- One shaft for motor and coolant pump, vertical, 3,450 rpm, 1.2 Nm. Heights are from the tank lid, up positive.
- Pump end: a priming screw and two impellers, driven through 10.1 mm holes with flats 8.6 mm apart, undersides at −163.9, −144.4 and −126.4 mm. With spacers bored 10.02 to 10.2 mm they form a pack from −169.9 to −35 mm, clamped by an M8 nut below with 3 kN.
- Rubber-bellows seal: 12 mm, −35 to −2.5 mm; thrower at 6 mm.
- Baffle, 17.4 mm bore, at 25 mm.
- Ball bearings: 17 mm bore, 26.5 to 38.5 mm, taking 260 N downward; 12 mm bore, from 146.4 mm, then a V-ring.
- Rotor core: 20 mm bore, 62 to 122 mm, pressed on.
- Fan: 9.94 mm bore, 166 to 180 mm, then a circlip. Its lower 6 mm are round and grip a knurl on the shaft; above them the bore has one flat, 4 mm off axis.
- A wet bearing between the impellers takes 45 N sideways.
- Gritty emulsion, 60 °C. 20,000 a year.

Everything has to slide on from one end or the other, so the diameters grow from both ends to a 22 mm collar. The collar rests on the lower bearing's inner ring and passes the thrust to it; the rotor core stops against its other side.

The pump pack is clamped up against the step from 10 to 12 mm. A lead-in for the seal's bellows leaves that step 11.3 mm across, so 3 kN presses on about 18 mm², or 170 N/mm². That, and the coolant, is why I use 420 stainless, quenched and tempered to 30 HRC. It is turned and knurled, then ground on the seats.

Two flats, 8.5 mm apart, drive screw and impellers without keys. Torsion there is low: 16 × 1,200 / (π × 8.5³) = 10 N/mm².

A plain 10 mm shaft would press only 0.03 mm deep into the fan's round bore, and a plastic hub creeps until little of that is left. So the shaft has a straight knurl from 167 to 170.5 mm, just short of the flat's full depth. It is 10.1 mm across the crests, which bite 0.08 mm deep into the fan's bore.

The 10 mm part stops 2.5 mm short of the pack's lower end, so the nut always clamps the pack and never bottoms on the shaft. The thread relief is 6.3 mm and carries 3,000 / 31 = 96 N/mm².

CAD program (CadQuery, mm):

```python
"""Shaft."""

import cadquery as cq

MOTOR_Z = 25
BEARING_Z = 26.5
LOWER_BEARING, UPPER_BEARING = (17, 40, 12, 24.4), (12, 32, 10, 18.4)  # 6203, 6201: bore, outside, width, inner ring
BEARING_TOP = BEARING_Z + LOWER_BEARING[2]
STACK_Z = -39
CHAMBERS = 6
PITCH = 18
CHAMBER_T = 1.2
NEST = 2 * CHAMBER_T
CHAMBER_Z = [STACK_Z - NEST - PITCH * (CHAMBERS - i) for i in range(CHAMBERS)]
IMPELLER_Z = 5
PLATE_T = 1
SLEEVE_L = 18
CLAMP_L = 6
PRIMER_T = 1.5
SEAL_D = 12
SEAL_L = 32.5
SEAT_Z = -2.5
SEAL_Z = SEAT_Z - SEAL_L
THROWER_T = 2
THROWER_Z = 6
HOUSING_L = 133
STATOR_Z = 37
CORE_L = 60
ROTOR_SEAT = 20
SHIELD_Z = MOTOR_Z + HOUSING_L
SHIELD_T = 3.5
WAVE_H = 1.6
V_RING_L = 4.5
UPPER_Z, FAN_Z = SHIELD_Z - WAVE_H - UPPER_BEARING[2], SHIELD_Z + SHIELD_T + V_RING_L
FAN_HUB_L = 14
FAN_DISC_Z = 6
FAN_H = 27
DRIVE_D, DRIVE_AF, FAN_FLAT, FLAT_CUTTER = 10, 8.5, 4, 10
NUT_D, NUT_THREAD, NUT_TAKE_UP, END_CHAMFER, PRESS = 8, 13, 2.5, 0.8, 0.03
KNURL_D, KNURL_Z, KNURL_L, KNURL_CRESTS, KNURL_DEPTH = 10.1, FAN_Z + 1, 3.5, 62, 0.24  # grips the fan's round bore
LOWER_JOURNAL, UPPER_JOURNAL = LOWER_BEARING[0] + 0.005, UPPER_BEARING[0] + 0.005  # the middle of k5
PRIMER_Z = CHAMBER_Z[0] + IMPELLER_Z - SLEEVE_L - PRIMER_T
SPACER_Z = CHAMBER_Z[1] + IMPELLER_Z + PLATE_T
NUT_Z = PRIMER_Z - CLAMP_L
CORE_Z, CLIP_Z, FLATS_END = MOTOR_Z + STATOR_Z, FAN_Z + FAN_HUB_L, SPACER_Z + 2
SHAFT_STEPS = [  # diameter, height at which it begins; the last entry is the fan end
    (NUT_D, NUT_Z - NUT_THREAD), (NUT_D - 1.7, NUT_Z + NUT_TAKE_UP - 2), (DRIVE_D, NUT_Z + NUT_TAKE_UP),
    (SEAL_D, SEAL_Z), (LOWER_BEARING[0] - 0.2, THROWER_Z + THROWER_T), (LOWER_JOURNAL, BEARING_Z),
    (ROTOR_SEAT + 2, BEARING_TOP), (ROTOR_SEAT + PRESS, CORE_Z), (16, CORE_Z + CORE_L), (UPPER_JOURNAL, UPPER_Z), (DRIVE_D, FAN_Z),
    (KNURL_D, KNURL_Z), (DRIVE_D, KNURL_Z + KNURL_L),
    (DRIVE_D - 0.4, CLIP_Z), (DRIVE_D, CLIP_Z + 1.1), (0, CLIP_Z + 4)]
SHAFT_LEADS = {  # height of a step, and the depth and length of its lead-in
    NUT_Z + NUT_TAKE_UP: (0.5, 0.5), SEAL_Z: (0.35, 1.3), CORE_Z + CORE_L: (0.6, 0.6)}


def turned(*profile):
    """A solid of revolution through (r, z) corners."""
    return cq.Workplane("XZ").polyline(profile).close().revolve(360, (0, 0, 0), (0, 1, 0))


corners = [(0, SHAFT_STEPS[0][1])]
for (d, low), (_, high) in zip(SHAFT_STEPS, SHAFT_STEPS[1:]):
    corners += [(d / 2, low), (d / 2, high)]
for z, (depth, length) in SHAFT_LEADS.items():
    r = max(radius for radius, height in corners if height == z)
    i = corners.index((r, z))
    if corners[i + 1][0] == r:  # the larger diameter lies above the step
        corners[i:i + 1] = [(r - depth, z), (r, z + length)]
    else:
        corners[i:i + 1] = [(r, z - length), (r - depth, z)]

shaft = turned(*corners, (0, SHAFT_STEPS[-1][1])).faces("<Z or >Z").edges().chamfer(END_CHAMFER)

# flats for impellers and fan; they run out in the cutter's radius
drive_flats = (
    cq.Workplane("XZ")
    .pushPoints([(s * (DRIVE_AF + FLAT_CUTTER) / 2, (NUT_Z + FLATS_END) / 2) for s in (1, -1)])
    .slot2D(FLATS_END - NUT_Z + FLAT_CUTTER, FLAT_CUTTER, 90)
    .extrude(DRIVE_D, both=True)
)
fan_flat = (
    cq.Workplane("XZ")
    .pushPoints([(FAN_FLAT + FLAT_CUTTER / 2, FAN_Z + FAN_DISC_Z - 1 + FAN_H / 2)])
    .slot2D(FAN_H + FLAT_CUTTER, FLAT_CUTTER, 90)
    .extrude(DRIVE_D, both=True)
)

# grooves between the knurl's crests; the fan's flat is milled after them
knurl_grooves = (
    cq.Workplane("XY", origin=(0, 0, KNURL_Z))
    .polarArray(KNURL_D / 2, 0, 360, KNURL_CRESTS)
    .polygon(4, 2 * KNURL_DEPTH)
    .extrude(KNURL_L)
)

result = shaft.cut(knurl_grooves).cut(drive_flats).cut(fan_flat)
```
